Oil at 220 bar must pass from a flat-bottomed valve into the side of a cylinder barrel, with no leak and no pipe.

The barrel is 95 mm outside, with a 10 mm hole in its crown; take that hole's centre as datum. The valve's flat face lies 12 mm above the crown, with a 10 mm port straight over the hole. Other steel carries the valve's screws and leaves a slot 38 mm wide round you, open at one end.

The joint to the barrel must be tight as well as strong. The valve comes off for service, so its seal has to be renewable. It lives outdoors in grit. 150 a year.

Keep the area that the oil can lift small, and the weld has little to do. A 24 mm round boss sees at most 22 N/mm² × 452 mm² = 10 kN. A weld all round with a 4 mm throat carries that at 33 N/mm². The boss leaves 7 mm to the slot's sides, which clears the bead's 5.7 mm legs but lets no torch in. So the boss is welded first, all round, and the steel for the valve's screws goes on after it.

It is sawn from S355 round bar, and its foot is milled to the barrel's curve at 47.7 mm radius.

The seal lies in the boss, so the valve's face stays plain: a recess 17 mm wide and 1.9 mm deep for a 12 × 2.5 O-ring, which is squeezed by about a quarter. A 3.5 mm wall stays outside it. The 10 mm hole matches barrel and valve. Top face, hole and recess are cut after welding, so that heat can't spoil the sealing face.

The model, in FreeCAD:

```python
"""Port boss. Welded all round, so that oil lifts only its own 24 mm: 10 kN, or 33 N/mm2 in a 4 mm throat. z = 0 on the barrel's crown."""

import FreeCAD as App
import Part
from FreeCAD import Vector

FIT_UP = 0.2  # gap between cut or machined pieces that are welded
BARREL_D = 95
PORT_D = 10
PAD_H = 12
PORT_BOSS_D = 24
PORT_BOSS_SKIRT = 2
VALVE_RECESS_D = 17
VALVE_RECESS = 1.9
SADDLE_R = BARREL_D / 2 + FIT_UP

height = PAD_H + PORT_BOSS_SKIRT
boss = Part.makeCylinder(PORT_BOSS_D / 2, height, Vector(0, 0, -PORT_BOSS_SKIRT))

barrel = Part.makeCylinder(SADDLE_R, 2 * PORT_BOSS_D)
barrel.rotate(Vector(0, 0, 0), Vector(0, 1, 0), 90)
barrel.translate(Vector(-PORT_BOSS_D, 0, -BARREL_D / 2))
boss = boss.cut(barrel)

port = Part.makeCylinder(PORT_D / 2, height + 2, Vector(0, 0, -PORT_BOSS_SKIRT - 1))
recess = Part.makeCylinder(VALVE_RECESS_D / 2, VALVE_RECESS + 1, Vector(0, 0, PAD_H - VALVE_RECESS))
boss = boss.cut(port).cut(recess)

result = boss.removeSplitter()
Part.show(result)
```
